- One half of a split block in which two 0.9 mm steel cables take turns to enter one outlet. The other half closes on it.
- Datum: middle of the front edge, on the parting face. Figures: sideways / back.
- Outlet at 0 / 0, against a flat plate to which the block is fixed. In a hole in that plate, 0.6 mm ahead of the outlet, starts a turning tube of 1.4 mm bore, straight for its first 15 mm.
- Inlets: tubes of 2.5 mm outside and 1.4 mm bore, coned out to 2.2 mm at the mouth, end at 0 / 32 and 7 / 32, and come in from behind.
- When a cable is replaced, its plain tail is pushed in from the outlet and must find the tube at 0.
- A light barrier looks through at 0 / 4: a 1 mm beam between two M3 heads, one in each half.
- Room: 45 mm back, 26 mm to the sides.
- Cables pass at 600 mm/s, dry. The halves must not shift. 60 a year.

Steel cable running dry would soon groove aluminium, so this is stainless, and 303 because it mills freely. The block is 44 x 40 x 8 mm. All channels are cut 0.75 mm deep in one set-up, and the other half completes them.

The cable whose tail must find its way back gets the straight channel. The other joins it from the side at 15 degrees. The straight one is 1.5 mm wide at the outlet but 2 mm from 9 mm on. With parallel walls, the tongue between the two channels would stand 0.25 mm back from the line of the outlet's wall. But that wall ends 5.9 mm in, and the tongue would start at 12.6 mm, so an incoming tail could lean toward it. A straight tail, guided by the tube ahead as well, leans at most 0.55 mm in 21.5 mm. That would bring it 0.17 mm nearer, and it would clear the tongue by 0.08 mm. A tail that curves that way would catch if its radius were under 1.2 m, and cable off a coil is seldom that straight. So the tongue is cut back: on its side, the wall of the straight channel slants from 1 mm off the middle at 28 mm to 2 mm off at 16 mm. The tongue starts at 16.2 mm, even a tail curved to a radius of 200 mm clears it by 0.2 mm, and the slant leads the tail back to its tube. The other half needs the same slant on its side of the tongue, and its designer is asked for it.

The outlet needs a lead-in for that tail. The tube ahead leaves the tail 0.25 mm of play to each side and the outlet only 0.3 mm, so with the block 0.05 mm out of line the tail could strike a square edge. The outlet therefore has a 90 degree countersink 2.5 mm wide, cut with both halves screwed together. With it, the tail still enters when the block is 0.5 mm out of line.

At the rear, 2.7 mm sockets with tapered mouths take the tubes. Two 3 mm dowel holes keep the halves in line. M3 threads lie on one side and clearance holes on the other, so two blocks face to face screw together from both backs. A further M3 thread in the front edge holds the block to the plate.

The part in build123d (millimetres):

```python
"""Junction lid."""

import math
from typing import NamedTuple
from build123d import *

PITCH = {3: 0.5, 4: 0.7, 5: 0.8, 6: 1, 8: 1.25, 10: 1.5, 12: 1.75}
CLEAR = {3: 3.4, 4: 4.5, 5: 5.5, 6: 6.6, 8: 9, 10: 11, 12: 12.5}
DOWEL_PLAY = 0.03
POINT = math.tan(math.radians(31))  # length of a twist drill's point, in radii
CORE_TUBE_D = 2.5
DUMMY_INLET = 7
JUNCTION, JUNCTION_SOCKET, JUNCTION_THROAT, JUNCTION_WAY = (44, 40, 8), 8, 6, 1.5
SOURCE_WAY, SOURCE_WAY_Y = 2, 9  # wider from here on, so that a straight tail that is fed in from the outlet misses the fork's edge
TONGUE_SLANT = (2, 16), (1, 28)  # the source's way slants between these points on the fork's side, so that a curved tail misses the edge too
OUTLET_SINK = 2.5  # leads the tail in; cut with both halves screwed together
JUNCTION_SCREW_X, JUNCTION_SCREWS_Y, JUNCTION_FIX, JUNCTION_PINS = 12, (12, 24), (18, 4), (18, 30)
SOCKET_PLAY, SOCKET_LEAD = 0.1, 1
BARRIER_Y = 4
BARRIER_D = 1
BARRIER_THREAD = 3
UP = (0, 0, 1)
DOWN = (0, 0, -1)
AFT = (0, 1, 0)


class Drilled(NamedTuple):
    """A hole: where it starts, its way, finished diameter and depth; thread pitch, countersink and whether it is reamed."""

    at: tuple
    along: tuple
    d: float
    depth: float
    blind: bool = False
    pitch: float = 0
    sink: float = 0
    reamed: bool = False


def tapped(at, along, d, depth, blind=False):
    return Drilled(at, along, d, depth, blind, PITCH[d])


def drill(holes):
    """Cuts holes in the part being built. Threads stand at their major diameter; the tap drill runs three pitches further."""
    for hole in holes:
        r, core = hole.d / 2, (hole.d - hole.pitch) / 2
        mouth = [(hole.sink / 2, -1), (hole.sink / 2, 0), (r, hole.sink / 2 - r)] if hole.sink else [(r, -1)]
        end = hole.depth + 3 * hole.pitch
        run_out = [(core, hole.depth), (core, end)] if hole.pitch else []
        floor = [*run_out, (0, end + core * POINT)] if hole.blind else [(0, hole.depth)]
        turn([(0, -1), *mouth, (r, hole.depth), *floor], Plane(hole.at, z_dir=hole.along), Mode.SUBTRACT)


def turn(profile, plane=Plane.XY, mode=Mode.ADD):
    """Revolves an outline of (radius, height) about the plane's normal; a corner with a third number is reached by an arc of that radius, hollow if negative."""
    with BuildSketch(plane * Plane.XZ.location) as half:
        with BuildLine():
            for a, b in zip(profile, [*profile[1:], profile[0]]):
                RadiusArc(a[:2], b[:2], -b[2]) if len(b) > 2 else Line(a[:2], b[:2])
        make_face()
    revolve(half.sketch, Axis(plane.origin, plane.z_dir), mode=mode)


def slab(xs, ys, zs, mode=Mode.ADD):
    with Locations((min(xs), min(ys), min(zs))):
        Box(*(abs(b - a) for a, b in (xs, ys, zs)), align=Align.MIN, mode=mode)


def span(size, middle=0):
    return middle - size / 2, middle + size / 2


JUNCTION_HOLES = [
    *[tapped((JUNCTION_SCREW_X, y, 0), DOWN, 3, JUNCTION[2]) for y in JUNCTION_SCREWS_Y],
    *[Drilled((-JUNCTION_SCREW_X, y, 0), DOWN, CLEAR[3], JUNCTION[2]) for y in JUNCTION_SCREWS_Y],
    *[Drilled((side * JUNCTION_PINS[0], JUNCTION_PINS[1], 0), DOWN, d, JUNCTION[2], reamed=True) for side, d in ((1, 3), (-1, 3 + DOWEL_PLAY))],
    Drilled((0, BARRIER_Y, 0), DOWN, BARRIER_D, 3),
]
JUNCTION_SIDE_HOLES = [
    tapped((JUNCTION_FIX[0], 0, -JUNCTION_FIX[1]), AFT, 3, 9, blind=True),
    tapped((0, BARRIER_Y, -JUNCTION[2]), UP, 3, BARRIER_THREAD + 1, blind=True),
]
SOCKET_R = CORE_TUBE_D / 2 + SOCKET_PLAY
JUNCTION_FORK = JUNCTION[1] - JUNCTION_SOCKET
dummy_x = DUMMY_INLET
dowel_holes = ()

with BuildPart() as half:
    slab(span(JUNCTION[0]), (0, JUNCTION[1]), (-JUNCTION[2], 0))
    with BuildSketch():
        for a, b, width in (((0, -2), (0, SOURCE_WAY_Y), JUNCTION_WAY), ((0, SOURCE_WAY_Y), (0, JUNCTION_FORK), SOURCE_WAY),
                            ((0, JUNCTION_THROAT), (dummy_x, JUNCTION_FORK), JUNCTION_WAY)):
            SlotCenterPoint(tuple((Vector(a) + Vector(b)) / 2)[:2], b, width)
        Polygon((0, JUNCTION_THROAT), *TONGUE_SLANT, align=None)
    extrude(amount=-JUNCTION_WAY / 2, mode=Mode.SUBTRACT)
    with BuildSketch():
        with Locations((0, JUNCTION[1]), (dummy_x, JUNCTION[1])):
            RectangleRounded(2 * SOCKET_R, 2 * JUNCTION_SOCKET + 1, 0.8)
    extrude(amount=-SOCKET_R, mode=Mode.SUBTRACT)
    for x in (0, dummy_x):  # lead-in for the tubes
        turn([(0, -SOCKET_R - SOCKET_LEAD), (SOCKET_R + SOCKET_LEAD, 0), (0, 0)], Plane((x, JUNCTION[1], 0)), Mode.SUBTRACT)
    turn([(0, -1), (OUTLET_SINK / 2 + 1, -1), (0, OUTLET_SINK / 2)], Plane((0, 0, 0), UP, AFT), Mode.SUBTRACT)  # lead-in for the tail
    drill([*JUNCTION_HOLES, *JUNCTION_SIDE_HOLES, *dowel_holes])

result = half.part
```
